- Carries the two front lift arms of a robot and makes them swing as one, 60° in all. A rod drives only the left arm.
- Measured from the robot's middle, alike on both sides:
  - dry bushes, 30 bore, from 102 to 118;
  - arm hubs, 44 long, centred at 157, bore 30, with a keyway for an 8 × 7 × 40 key;
  - dry bushes, 30 bore, in the outer rails, from 191 to 203.
- The arms must stand parallel.
- At the lift's peak force of 11 kN on 60 mm arms, half the torque crosses to the right: 330 N m.
- The bushes run without grease.
- 1,000 a year.

The bushes and hubs all share one bore, so the shaft is one plain diameter from end to end. It is turned in C45 and ground to 29.96, which runs freely in the bushes. At 406 long it ends flush with the rails, and 1 mm chamfers lead it through the bushes.

Two keyways are milled along the same line, so the arms stand parallel without adjustment. Each is centred at 157 and is 48 long with round ends. That leaves 40 mm of full width for the square-ended key, and the slot stops 10 mm short of the rail's bush.

Torsion at the peak is 16 × 330,000 / (π × 29.96³) = 62 MPa, before the keyway's notch. The key presses on a flank 3.4 mm deep: 330 N m / 12.7 mm = 26 kN over 137 mm², or 190 MPa. C45 takes both without hardening.

The model, in build123d:

```python
"""Front cross shaft."""

from build123d import *

SIDES = (-1, 1)
CUT = Mode.SUBTRACT
PLATE_T = 12
SIDE_T = 11
SHAFT_D = 30
SIDE_Y = 105
BUSH_FLANGE = 2
SPACER_L = 17
RAIL_SPACER = 12
ARM_T = 24
ARM_HUB = 44
HUB_Y = SIDE_Y + SIDE_T + BUSH_FLANGE + SPACER_L
ARM_Y = HUB_Y + (ARM_HUB - ARM_T) / 2
RAIL_Y = HUB_Y + ARM_HUB + RAIL_SPACER
KEY = (8, 7, 40)
KEY_SEAT = 4


def outline(points):
    """A closed outline through (x, y) or (x, y, corner radius)."""
    if sum(a[0] * b[1] - a[1] * b[0] for a, b in zip(points, points[1:] + points[:1])) < 0:
        points = points[::-1]
    with BuildSketch() as sketch:
        Polygon(*[p[:2] for p in points], align=None)
        for x, y, r in [p for p in points if len(p) > 2 and p[2]]:
            fillet(sketch.vertices().sort_by_distance((x, y, 0))[0], r)
    return sketch.sketch


def prism(sketch, z0, z1, mode=Mode.ADD, taper=0, plane=Plane.XY):
    """Extrudes a sketch from z0 to z1 of a plane, narrowing by taper on the way."""
    body = extrude(sketch, abs(z1 - z0), taper=taper, mode=Mode.PRIVATE)
    if z1 < z0:
        body = body.mirror(Plane.XY)
    add(plane.offset(z0).location * body, mode=mode)


def turned(profile, mode=Mode.ADD, plane=Plane.XY):
    """Revolves (radius, z) or (radius, z, corner radius) about a plane's z."""
    revolve(plane.location * (Plane.XZ * outline(profile)), Axis(plane.origin, plane.z_dir), mode=mode)


ALONG_X = Plane((0, 0, 0), x_dir=(0, 1, 0), z_dir=(1, 0, 0))  # sketches in y, z
FRONT_HALF = RAIL_Y + PLATE_T
SHAFT_JOURNAL = SHAFT_D - 0.04
KEY_SLOT = KEY[2] + KEY[0]
half = FRONT_HALF

with BuildPart() as part:
    r = SHAFT_JOURNAL / 2
    turned([(0, -half), (r - 1, -half), (r, 1 - half), (r, half - 1), (r - 1, half), (0, half)])
    for side in SIDES:
        with BuildSketch(mode=Mode.PRIVATE) as slot:
            with Locations((0, side * (ARM_Y + ARM_T / 2))):
                SlotOverall(KEY_SLOT, KEY[0], rotation=90)
        prism(slot.sketch, SHAFT_D / 2 - KEY_SEAT, SHAFT_D, CUT, plane=ALONG_X)

result = part.part
```
